The bed of a robot track stands on levelling jacks. Each jack carries a foot plate that sticks out from the side of a hollow beam, and a stiffener is wanted at each end of that plate.

Heights are from the plate's underside, distances from the beam's side face.

- Foot plate: 80 mm out, 20 mm thick, 180 mm long along the beam
- Jack: 45 mm out, at the plate's middle, pushing up with up to 10 kN; its 36 mm nut is turned by spanner from above
- Beam: 8 mm wall; its side is flat only from 11 mm upward, because of the corner radius
- Sheet covers begin 115 mm up
- Two per plate, 1,920 a year

The jack's push makes 10 kN × 45 mm = 450 N m at the beam. The foot plate alone meets the flat of the beam's side over only 9 mm of its thickness, which would wrench a thin wall. A taller root spreads that moment.

So the gusset is a 10 mm S235 plate, 78 high at the beam, with 67 of it on the flat. Two of them see 450,000/(2 × 10 × 67²/6) = 30 MPa at the root. The top stays 37 below the covers.

The foot is 80 long, and the outer edge is 20 high, to match the end of the foot plate for a full seam. From there the edge slopes up to a flat 12 wide at the top, since the moment falls toward the outside. Standing at the plate's ends, the pair leaves 180 mm between them for the spanner. It is a plain laser-cut outline.

CAD program (CadQuery, mm):

```python
"""Gusset, drawn lying flat: x runs out from the beam's side face, y up from the foot plate's underside, and z through the thickness, from its middle."""

import cadquery as cq

GUSSET, GUSSET_T = [(0, 0), (80, 0), (80, 20), (12, 78), (0, 78)], 10

result = cq.Workplane("XY").workplane(offset=-GUSSET_T / 2).polyline(GUSSET).close().extrude(GUSSET_T)
```
